The fixed half of a progressive-cavity pump for adhesive. A steel rotor rolls inside it and carries the fluid along in closed pockets.

- Sits in a steel sleeve of 7.5 mm bore, 26.9 long, and must not creep or turn in it.
- Rotor: round section of 4.0 mm, its centre 0.45 off the rotor's axis, right-hand lead 4.5. Its helix starts 0.2 above the sleeve's lower end and is 27 long.
- Delivery: about 0.05 ml a turn.
- Holds back 40 bar, and the rotor when it stands still.
- Torque available: 0.35 N m, friction included.
- Two-part adhesives, two shifts a day.
- 400 a year; one small hand-loaded mould can be paid for.

The rotor fixes most of the cavity. A single-start rotor needs a two-start cavity of twice its lead, so the slot is 1.8 mm between its end centres and turns once in 9 mm. Three leads fit the sleeve and share the 40 bar, about 13 bar each. That is twice the 6 bar or so that is usual for a lead with thin fluids. Thick adhesive leaks back less, but whether this stator holds 40 bar has to be tested with the thinnest one.

The free choice is the grip. I make the slot 3.82 mm wide, so the rubber presses on the rotor by 0.09 mm a side, about 0.1 mm with its chrome. A looser slot would leak back; a tighter one would use up the torque. Friction and wear at this grip have to be tested.

A turn delivers (18.34 - 12.57) x 9 = 52 mm³.

FKM is moulded straight into the sleeve and bonded there, which stops creep and saves a fitting step. The core is a loose helix that is screwed out afterwards. It must be thinner than the slot, because the bonded rubber shrinks toward the sleeve as it cools. At about 8% by volume, its section of 25.8 mm² loses 2.1 mm²; over the slot's outline of 15.6 mm that is 0.13 mm a side, more than the whole grip. I take that much off the core all round to begin with, and correct it from the first mouldings. Amine hardeners can attack FKM, so each adhesive needs a soak test.

The model, in build123d:

```python
"""Stator. Moulded and bonded in its sleeve."""

from build123d import *

SLIDE_PLAY = 0.1
ECCENTRIC, ROTOR_D, STATOR_LEAD, STAGES, ROTOR_GRIP = 0.45, 4, 9, 3, 0.18
ROTOR_LEAD, HELIX_L = STATOR_LEAD / 2, STATOR_LEAD * STAGES
W_STATOR = 36
SLEEVE_BORE = 7.5
SLEEVE_L, W_SLEEVE = HELIX_L - SLIDE_PLAY, W_STATOR + SLIDE_PLAY  # the sleeve has 0.1 of end play, left below it
W_ROTOR = 36.3
ON_BASE = (Align.CENTER, Align.CENTER, Align.MIN)


def twisted(face, rise, angle):
    return Solid.extrude_linear_with_rotation(face, (0, 0, 0), (0, 0, rise), angle)


def stator_cavity(width=ROTOR_D - ROTOR_GRIP):
    """The two-start helix that the rotor runs in, a half lead longer than the stator at each end."""
    with BuildSketch() as slot:
        SlotCenterToCenter(4 * ECCENTRIC, width)
    half_lead = twisted(slot.face(), ROTOR_LEAD, 180)
    return [Pos(0, 0, W_ROTOR - W_SLEEVE + k * ROTOR_LEAD) * half_lead for k in range(-1, 2 * STAGES + 1)]


with BuildPart() as stator:
    Cylinder(SLEEVE_BORE / 2, SLEEVE_L, align=ON_BASE)
    for turn in stator_cavity():
        add(turn, mode=Mode.SUBTRACT)

result = stator.part
```
